Floor of a drone's equipment bay. Datum: bay centre; −y is forward.

- Bay walls, 2 mm thick, stand on it with outer faces at x = ±72. The computer's printed hood, 2 mm thick, stands just inside them and reaches y = ±62. A radio bracket lies flat on the −x wall and runs down past it, so nothing may pass x = −72.
- M3 screws into blocks above: x = ±64.5, y = ±28.5. Payload posts with M3 studs enter the same blocks at y = ±47.5.
- Computer, 170 g: M3 at x = ±48, y = ±42. An 80 mm fan, 32 g, is screwed on top of it and blows down through the floor.
- Plugs, up to 10 × 8 mm, pass at x = 0, y = ±42.
- Below the front edge: two payload hooks, M3 at x = ±42 and ±64, y = −71, reaching 9 mm ahead of their screws; a rangefinder, M3 at x = ±14, y = −69.5.
- Payload: 30 N on the four posts at 3 g.
- Outdoors; 150 a year.

Its neighbours stand on it or are screwed through it, so it is a flat sheet: 2 mm G10 laminate, routed. At 150 a year it needs no tooling.

It is 143 mm wide, with its side edges at x = ±71.5, 0.5 mm inside the walls' outer faces. Flush with them, it would leave no gap to the radio bracket, and the play in the screw holes, 0.2 mm, could push the edge past x = −72. With the edge drawn in, 0.3 mm is left even then, and the wall still stands on 1.5 mm of the plate. Both sides are alike, so that the plate fits either way up. The plate runs from y = −80, the hooks' front face, to +66.

The payload hardly bends it. Each post's stud passes the plate straight into a block above, so the 30 N leaves through the studs. The plate mainly carries the computer with its fan, about 6 N at 3 g.

Eight slots, each 56 × 6 mm, let the fan's air out between the computer's feet. Together they open about 2,600 mm². The 5 mm bars between them join front and rear.

Plug windows are 14 × 12 mm, with room for the leads. Every screw hole is 3.4 mm, which takes up small errors between walls, blocks and computer.

The part in build123d (millimetres):

```python
"""Base plate."""

from build123d import *

PLATE = 2
WALL = 2  # the computer's hood, between bay wall and block
CLEAR = {2: 2.4, 2.5: 2.8, 3: 3.4}  # clearance holes by thread
HANGER_PITCH = 19
HANGER = (7, 27, 8)
BAY_X = 70
BASE_FRONT = -80
BASE_BACK = 66
EDGE_INSET = 0.5  # inside the walls' outer faces, clear of the radio bracket; on both sides, so that the plate fits either way up
LOW_HANGER_X, LOW_HANGER_Y = BAY_X - WALL - HANGER[0] / 2, 38
COMPUTER_FEET = (96, 84)
RANGEFINDER_Y = -69.5
RANGEFINDER_PITCH = 28
HOOK_X = 53
HOOK_PITCH = 22
HOOK_SCREW_Y = 9
CUT = Mode.SUBTRACT
SIDES = (-1, 1)
BASE_SCREWS, PAYLOAD_POSTS = ([(sx * LOW_HANGER_X, sy * (LOW_HANGER_Y + s * HANGER_PITCH / 2)) for sx in SIDES for sy in SIDES] for s in SIDES)
COMPUTER_SCREWS = [(sx * COMPUTER_FEET[0] / 2, sy * COMPUTER_FEET[1] / 2) for sx in SIDES for sy in SIDES]
HOOK_SCREWS = [(sx * HOOK_X + s * HOOK_PITCH / 2, BASE_FRONT + HOOK_SCREW_Y) for sx in SIDES for s in SIDES]
RANGEFINDER_SCREWS = [(s * RANGEFINDER_PITCH / 2, RANGEFINDER_Y) for s in SIDES]


def outline(corners, plane=Plane.XY):
    """A closed sketch through corners (x, y) or (x, y, radius)."""
    with BuildSketch(plane) as sketch:
        Polygon(*[corner[:2] for corner in corners], align=None)
        for x, y, *radius in corners:
            if radius:
                fillet(sketch.vertices().sort_by_distance((x, y, 0))[0], radius[0])
    return sketch.sketch


def circles(d, places):
    with Locations(*places):
        Circle(d / 2, mode=CUT)


def window(x, y, length, width, corner=2, angle=0):
    with Locations((x, y)):
        RectangleRounded(length, width, corner, rotation=angle, mode=CUT)


half = BAY_X + PLATE - EDGE_INSET
with BuildPart() as part:
    with BuildSketch():
        add(outline([(-half, BASE_FRONT, 2), (half, BASE_FRONT, 2), (half, BASE_BACK, 6), (-half, BASE_BACK, 6)]))
        circles(CLEAR[3], BASE_SCREWS + PAYLOAD_POSTS + COMPUTER_SCREWS + HOOK_SCREWS + RANGEFINDER_SCREWS)
        for s in SIDES:  # the plugs of rangefinder and payload
            window(0, s * COMPUTER_FEET[1] / 2, 14, 12)
        with GridLocations(11, 0, 8, 1):  # the fan's outlet
            SlotOverall(56, 6, rotation=90, mode=CUT)
    extrude(amount=PLATE)

result = part.part
```
